An air slide's end position is set by a screw that moves with the table and lands on a fixed urethane pad. The pad is 6 mm across, in a 6.6 mm pocket. The blow is up to 829 N.

The screw runs in an M5 thread through an aluminium lug 13.5 mm long. Take the lug's inner face, toward the pad, as datum. At the normal setting the striking face lies 4 mm in front of it, and the user must be able to bring it at least 4 mm further out. An M5 nut, 4.7 thick, locks the screw on the lug's outer face. Adjustment has to work from that outer end.

Around the axis there is 5.75 mm to a fixed surface below and 8.75 mm to the table's side. Indoors, occasional finger marks. Two per slide, so 3,000 a year.

The striking end must cover a 6 mm pad and also span its 6.6 mm pocket. A hexagon head 8 across flats and 3.5 high does both. Its corners reach 4.6 mm from the axis, inside the 5.75 mm available.

The M5 shank is 24 long. At the normal setting 0.5 mm shows before the lug, then come 13.5 of lug and 4.7 of nut. That leaves 5.3 mm of tail, so about 5 mm of adjustment with the nut still on full thread.

A 2.5 mm hexagon socket in the tail lets a key turn the screw while a spanner holds the nut. A drilled pilot beyond it leaves room for the broach's chips.

Behind the head a relief, 3.8 across and 1.5 long, lets the thread run out. It is the weakest section that the blow passes through: 829 / 11.3 = 73 N/mm².

I turn it from hexagon bar of free-cutting steel, so the head needs no milling. Nickel plating keeps off rust.

The part in build123d (millimetres):

```python
"""Stop screw. From the underside of its striking head; the M5 shank points to -z."""

import math
from build123d import *

M3, M4, M5 = 3, 4, 5
PITCH = {M3: 0.5, M4: 0.7, M5: 0.8}
STOP_L, STOP_AF, STOP_HEAD = 24, 8, 3.5
STOP_RELIEF_D, STOP_RELIEF_L = 3.8, 1.5
STOP_KEY, STOP_KEY_DEPTH, STOP_PILOT_D, STOP_PILOT_DEPTH = 2.5, 2.5, 2.55, 3.5  # hexagon socket in the tail
ABOVE = (Align.CENTER, Align.CENTER, Align.MIN)


def half_section(*points):
    """The (radius, z) outline of a round piece."""
    with BuildSketch(Plane.XZ) as section:
        with BuildLine():
            Polyline(*points, close=True)
        make_face()
    return section.sketch


def hexagon_envelope(af, height):
    """Half section that chamfers a hexagon's corners at 30 degrees on both faces."""
    r, drop = af / 2, math.tan(math.radians(30))
    return half_section((0, 0), (r, 0), (r + 1, drop), (r + 1, height - drop), (r, height), (0, height))


tip = PITCH[M5] * 0.7
with BuildPart() as screw:
    with BuildSketch():
        RegularPolygon(STOP_AF / 2, 6, major_radius=False)
    extrude(amount=STOP_HEAD)
    revolve(hexagon_envelope(STOP_AF, STOP_HEAD), Axis.Z, mode=Mode.INTERSECT)
    revolve(half_section((0, 0), (STOP_RELIEF_D / 2, 0), (STOP_RELIEF_D / 2, -STOP_RELIEF_L), (M5 / 2, -STOP_RELIEF_L),
                         (M5 / 2, tip - STOP_L), (M5 / 2 - tip, -STOP_L), (0, -STOP_L)), Axis.Z)
    with BuildSketch(Plane.XY.offset(-STOP_L)):
        RegularPolygon(STOP_KEY / 2, 6, major_radius=False)
    extrude(amount=STOP_KEY_DEPTH, mode=Mode.SUBTRACT)
    with Locations((0, 0, -STOP_L)):
        Cylinder(STOP_PILOT_D / 2, STOP_PILOT_DEPTH, align=ABOVE, mode=Mode.SUBTRACT)

result = screw.part
```
